Riders set a skateboard truck's steering by turning a 3/8-24 bolt (9.525 mm outside, 8.84 pitch diameter) against soft rubber, which gives little clamping. We need a ring that grips the thread so that the setting survives vibration, and still lets a hand key turn it many times.

It sits in the end of the bolt's steel nut. Take the nut's end face as zero: a collar 12.2 mm inside runs 2.5 mm out from there, and its end is then rolled in to an 11 mm mouth, 1 mm thick. The bolt comes in from the zero side. Six ribs of 0.5 mm radius, 60° apart, are staked into the ring's rim to stop it from turning. The rim must seat cleanly in the collar. Damp, gritty use; 100,000 a year.

Friction that lasts through many adjustments calls for a tough, springy plastic, so the ring is PA6 nylon, injection moulded.

It fills the collar at 12.2 mm across and 2.5 tall. The bore is moulded straight at 8.6, under the thread's 8.84 pitch diameter, so the bolt forms its own tight thread all the way through. A 0.4 mm lead-in starts it. The ring is drawn as fitted, with the bore opened to 9.45 and the displaced nylon filling the 11 mm mouth.

Six half-round grooves in the rim take the collar's ribs. Between two of them is a notch 2.5 mm wide and 0.6 deep. The moulding gate goes on its floor, where the stub left behind can't keep the rim from seating.

The model, in FreeCAD:

```python
"""Locking ring. The nut's end face, the brief's zero, lies at z = 2.5, and out of the nut is -z; the collar's rolled end starts at z = 0."""

import FreeCAD as App
import Part
from FreeCAD import Vector

COLLAR_D, COLLAR_WALL, LIP_BORE = 14.2, 1, 11
LOCK_D = COLLAR_D - 2 * COLLAR_WALL
STAKES, STAKE_D = 6, 1  # the collar is staked into grooves in the ring's rim, so that the ring cannot turn
LOCK_H = 2.5
GATE_NOTCH_W, GATE_NOTCH_DEPTH = 2.5, 0.6  # in the ring's rim; it keeps the gate's vestige off the collar
LOCK_BORE = 9.45  # as the thread has opened it; the nylon that it displaces is drawn in the crimp's mouth

stake = Part.makeCylinder(STAKE_D / 2, LOCK_H, Vector(LOCK_D / 2, 0, 0))
stakes = [
    stake.rotated(Vector(0, 0, 0), Vector(0, 0, 1), (180 + 360 * i) / STAKES)
    for i in range(STAKES)
]

gate_notch = Part.makeBox(
    2 * GATE_NOTCH_DEPTH,
    GATE_NOTCH_W,
    LOCK_H,
    Vector(LOCK_D / 2 - GATE_NOTCH_DEPTH, -GATE_NOTCH_W / 2, 0),
)

lip = Part.makeCylinder(LIP_BORE / 2, COLLAR_WALL, Vector(0, 0, -COLLAR_WALL))

bore = Part.makeCylinder(LOCK_BORE / 2, COLLAR_WALL + LOCK_H, Vector(0, 0, -COLLAR_WALL))

result = (
    Part.makeCylinder(LOCK_D / 2, LOCK_H)
    .cut(stakes)
    .cut(gate_notch)
    .fuse(lip)
    .cut(bore)
)
Part.show(result)
```
